- Job: closes one end of a boiler's finned heat exchanger, holds its tubes, and rests it on the fire box.
- Datum: the centre of the fin block's end face; distances run outward from it.
- Fin block: 160 mm deep, 64 mm high.
- Tubes: five, 18 mm in diameter, ending 3.35 mm out. Front to back they stand at −64, −32, 0, 32 and 64 mm; the second and fourth are 18 mm above centre, the others 18 mm below.
- Fire box: the top edge of its 0.8 mm wall lies 33.5 mm below centre, 5.9 mm out.
- Hood: its flat rim lies 33.5 mm above centre and ends 12.85 mm out.
- Load: about 30 N from exchanger, hood and fan.
- Environment: hot combustion gas inside; must not leak past the tubes.
- Quantity: two per boiler, 40,000 a year.

The plate joins copper tubes in a furnace and sits in the same heat, so I make it of copper too: it brazes with them and expands with them. At 40,000 a year it is stamped from 1 mm strip in a progressive tool.

It is a shallow channel, 160 mm long and 67 mm high. The web lies against the fins. The two flanges reach out 12.85 mm, so the lower one rests across the fire box's edge and the upper one carries the hood's rim over its full width. Thirty newtons on flanges this long is a light load.

Five collars are drawn outward, 3 mm long with the sheet. They triple the length of the brazed joint and still end 0.35 mm inside the tubes' ends. Their 18.1 mm bore leaves a 0.05 mm gap for the braze to run in.

A 5 mm hole above the middle tube, where no tube passes, locates the plate in the die and in the brazing jig.

CAD program (CadQuery, mm):

```python
"""End plate."""

import cadquery as cq

FIRE_HALF = 80
EAVE_END = 111
FINS = 71
FIN_PITCH = 2.8
FIN_T = 0.3
FIN_L = (FINS - 1) * FIN_PITCH + FIN_T
END_T, END_H, END_COLLAR = 1, 67, 2
PASS_Y, PASS_Z = 32, 18
PASSES = [(k * PASS_Y, PASS_Z if k % 2 else -PASS_Z) for k in range(-2, 3)]
PASS_D = 18
BRAZE_GAP = 0.1

reach = EAVE_END - FIN_L / 2

inside = (
    cq.Workplane("XY", origin=(END_T, 0, 0))
    .box(reach, 2 * FIRE_HALF, END_H - 2 * END_T, centered=(False, True, True))
    .faces("<X")
    .edges("|Y")
    .fillet(END_T)
)

plate = (
    cq.Workplane("XY")
    .box(reach, 2 * FIRE_HALF, END_H, centered=(False, True, True))
    .faces("<X")
    .edges("|Y")
    .fillet(2 * END_T)
    .cut(inside)
)

collars = (
    cq.Workplane("YZ")
    .pushPoints(PASSES)
    .circle((PASS_D + BRAZE_GAP + END_T) / 2)
    .extrude(END_T + END_COLLAR)
)
bores = (
    cq.Workplane("YZ")
    .pushPoints(PASSES)
    .circle((PASS_D + BRAZE_GAP) / 2)
    .extrude(END_T + END_COLLAR)
)
# locates it in the die and the brazing jig
locator = cq.Workplane("YZ").center(0, PASS_Z).circle(5 / 2).extrude(END_T)

result = plate.union(collars).cut(bores).cut(locator)
```
